A 6 mm air tube runs along the outside of a robot's upper arm, an anodised tube of 84 mm diameter, and two holders per arm, 12,000 a year, keep it there. They must stay put on the arm without marking it or needing holes in it, go on after the arm is assembled, and let the air tube slide lengthwise, so that its loops at shoulder and elbow share their slack as the joints turn. People work beside the arm, so the holder's body must be soft.

The clip must grip one tube and leave another free. A ring of moulded NBR does the first by friction and is soft to the touch.

The ring is 7.3 mm thick and 17 mm wide. Its bore is 83.4 mm, a little less than the 84 mm arm, so it is stretched once it is tightened. A 2 mm slit lets it open and go on sideways, round a finished arm.

The slit runs out through a lug, 22 mm across, that stands 22 mm off the arm. An M4 screw through the lug, with washers and a lock nut, draws the ring tight. It sits 17.5 mm from the arm's surface.

The air tube's eye lies between screw and arm, on the slit, so the tube is laid in from the side. Nothing stops the screw from drawing the 2 mm slit shut, and a round 7 mm eye would then be 5 mm across and pinch the 6 mm tube. So the eye is 9 mm across the slit and 7 mm the other way, as two half circles with their centres 2 mm apart. With the slit shut it is 7 mm round, which leaves 1 mm of play, and the tube slides. The lug is 32 mm long, nearly twice the ring's width, so that it guides the tube straight and doesn't kink it at the edge.

The model, in CadQuery:

```python
"""Upper clip."""

import cadquery as cq

CLEAR = {2: 2.4, 2.5: 2.9, 3: 3.4, 4: 4.5, 5: 5.5, 6: 6.6, 8: 8.5}
UPPER_TUBE = 42
AIR_D = 6
CLIP_WIDE, CLIP_THICK, CLIP_GRIP = 17, 7, 0.3  # the clip is drawn so far into its tube
CLIP_SLIT, CLIP_EYE, CLIP_SCREW = 2, 10, 17.5  # the air tube's eye and the screw lie so far beyond the tube
CLIP_PLAY = 1
CLIP_LUG = (22, 22, 32)  # across, beyond the tube, along it


def clip(tube):
    across, beyond, along = CLIP_LUG
    lug = cq.Workplane("XY").box(tube + beyond, across, along, centered=(False, True, False))
    ring = cq.Workplane("XY").circle(tube + CLIP_THICK).extrude(along).union(lug).edges("|Z").fillet(3)

    bore = cq.Workplane("XY").circle(tube - CLIP_GRIP).extrude(along)
    eye = (
        cq.Workplane("XY", origin=(tube + CLIP_EYE, 0, 0))
        .slot2D(CLIP_SLIT + AIR_D + CLIP_PLAY, AIR_D + CLIP_PLAY, 90)  # round once the slit is drawn shut
        .extrude(along)
    )
    slit = cq.Workplane("XY").box(2 * tube, CLIP_SLIT, along, centered=(False, True, False))
    ring = ring.cut(bore).cut(eye).cut(slit)

    above = (
        cq.Workplane("XY", origin=(0, 0, CLIP_WIDE))
        .circle(tube + CLIP_THICK + 1)
        .extrude(along)
        .cut(cq.Workplane("XY").box(2 * tube, across, 3 * along, centered=(False, True, False)))
    )
    screw = (
        cq.Workplane("XZ", origin=(tube + CLIP_SCREW, across / 2, along / 2))
        .circle(CLEAR[4] / 2)
        .extrude(across)
    )
    return ring.cut(above).cut(screw)


result = clip(UPPER_TUBE)
```
